When the furnace shuts, a lift plate comes up from below and presses on this ring, which surrounds the chamber's mouth. All radii are from the lift's axis.

- **Head floor, above:** an aluminium plate with an opening of Ø166 and six M3 threads at 91 mm radius, 60° apart, the first square to the front-to-rear line.
- **Mouth ring:** soft fibre, Ø165.6 outside and Ø143 inside. It sits in that opening, level with the floor's underside, and its lip needs support.
- **Lift plate:** Ø155, with a silicone seal from Ø142 to Ø150 and a bare metal rim from Ø152. It presses up with 54 N.
- **Table on the plate:** Ø140, passes through this ring and may be 1 mm off the axis.
- **Column behind:** a flat front face 96 mm from the axis. The posts at the sides leave 110 mm.

Hands reach in under it to load, and its edges are within touch. It sits at a hot mouth, above work that must not be stained. 400 furnaces a year, one ring in each.

Soft fibre can't take a metal rim at every firing, so a flat ring of 3 mm 304 gives the plate and its seal a hard, rustproof face. It is laser-cut, then drilled and countersunk. Tumbling rounds the edges, because fingers can meet them.

The hole is Ø143. The Ø140 table has 1.5 mm a side, and 0.5 mm is left when it runs 1 mm off the axis. The ring also covers the fibre's lip completely, 11.3 mm wide, and holds it up.

Outside it is Ø196, so a band up to 15 mm wide lies against the head floor, and 3.6 mm of metal remains outside the countersinks. That circle would run into the column, so a flat at 95 mm clears it by 1 mm.

Six countersunk M3 screws hold it and leave no heads standing out where hands go in. The sinks are 1.9 mm deep, within the 3 mm. The closing force hardly bends it: even if the seal took it all, at Ø146 and so 10 mm inside the floor's edge, that makes 54 × 10/(521 × 3²/6) = 0.7 MPa there.

The model, in OpenSCAD:

```openscad
// Seat ring. The lift plate shuts against it, and it carries the mouth ring's lip.

$fn = 96;
eps = 0.01;

function polar(radius, angles) = [for (a = angles) [radius * cos(a), radius * sin(a)]];

SCREW = 3;
CLEARANCE = 3.4;
SUNK_HEAD = 2.24;  // times the thread size
SEAT_T = 3;
SEAT_D = 196;
SEAT_SCREWS = polar(91, [0:60:300]);
COLUMN_DEPTH = 32;
COLUMN_Y = 112;
SEAT_FLAT_Y = COLUMN_Y - COLUMN_DEPTH / 2 - 1;
TABLE_D = 140;
LABYRINTH = 1.5;

// A screw hole up from z = 0, with its head sunk in the underside.
module sunk_hole(size, clearance, depth) {
    translate([0, 0, -eps]) {
        cylinder(h = depth + 2 * eps, d = clearance);
        cylinder(h = (SUNK_HEAD - 1) * size / 2 + eps,
                 r1 = SUNK_HEAD * size / 2 + eps, r2 = size / 2);
    }
}

module ring_profile() {
    difference() {
        circle(d = SEAT_D, $fn = 360);
        circle(d = TABLE_D + 2 * LABYRINTH, $fn = 360);
        // a flat clears the column
        translate([-SEAT_D / 2, SEAT_FLAT_Y])
            square([SEAT_D, SEAT_D / 2]);
    }
}

difference() {
    linear_extrude(SEAT_T) ring_profile();
    for (p = SEAT_SCREWS)
        translate(p) sunk_hole(SCREW, CLEARANCE, SEAT_T);
}
```
